The last part on a pusher drone's shaft clamps the propeller and trails in the airflow behind it. A stud with an M4 x 0.7 left-hand thread stands 5.5 mm out of the propeller's rear face; the hub there is 11 mm in diameter. The nut must pull at least 85 N, so that the collet at the other end of the stud grips the motor shaft. It turns at up to 16,000 rpm, clockwise seen from behind, and has to come off in the field with a simple tool. Nothing limits its length. Make 2,000 a year for outdoor use.

At 16,000 rpm anything off centre shakes the motor, so the nut is fully round and has no flats. It is turned from 6061-T6 bar. Seat, thread and barrel come from one chucking, which keeps the clamping face square to the thread. The dome is cut in a second.

The barrel is 11 mm in diameter and matches the hub. A hemispherical end closes it cleanly to the air. The thread is 6.5 mm deep, 1 mm more than the stud's reach, so the nut clamps before it bottoms. The 3.3 mm tapping drill goes on to 8 mm and gives the tap room to run out.

In place of flats, a 1.5 mm cross hole takes a tommy bar. It lies 8.5 mm from the seat, beyond both thread and stud, and passes straight through the axis, so it doesn't upset the balance. That sets most of the 14 mm length. The propeller's drag turns the left-hand thread tighter.

The part in CadQuery (millimetres):

```python
"""Spinner nut."""

import math
import cadquery as cq

STUD_D = 4
NUT_D, NUT_LENGTH, NUT_DRILL, NUT_DRILL_DEPTH, NUT_THREAD, TOMMY_D, TOMMY_AT = 11, 14, 3.3, 8, 6.5, 1.5, 8.5


def tan(degrees):
    return math.tan(math.radians(degrees))


def drill_point(d):
    return d / 2 / tan(59)


dome = NUT_D / 2 * math.sqrt(0.5)

nut = (
    cq.Workplane("XZ")
    .moveTo(0, NUT_LENGTH)
    .lineTo(0, NUT_DRILL_DEPTH + drill_point(NUT_DRILL))
    .lineTo(NUT_DRILL / 2, NUT_DRILL_DEPTH)
    .lineTo(NUT_DRILL / 2, NUT_THREAD)
    .lineTo(STUD_D / 2, NUT_THREAD)
    .lineTo(STUD_D / 2, 0)
    .lineTo(NUT_D / 2, 0)
    .lineTo(NUT_D / 2, NUT_LENGTH - NUT_D / 2)
    .threePointArc((dome, NUT_LENGTH - NUT_D / 2 + dome), (0, NUT_LENGTH))
    .close()
    .revolve(360, (0, 0), (0, 1))
)

# for a tommy bar
tommy = cq.Workplane("XZ").center(0, TOMMY_AT).circle(TOMMY_D / 2).extrude(NUT_D, both=True)

result = nut.cut(tommy)
```
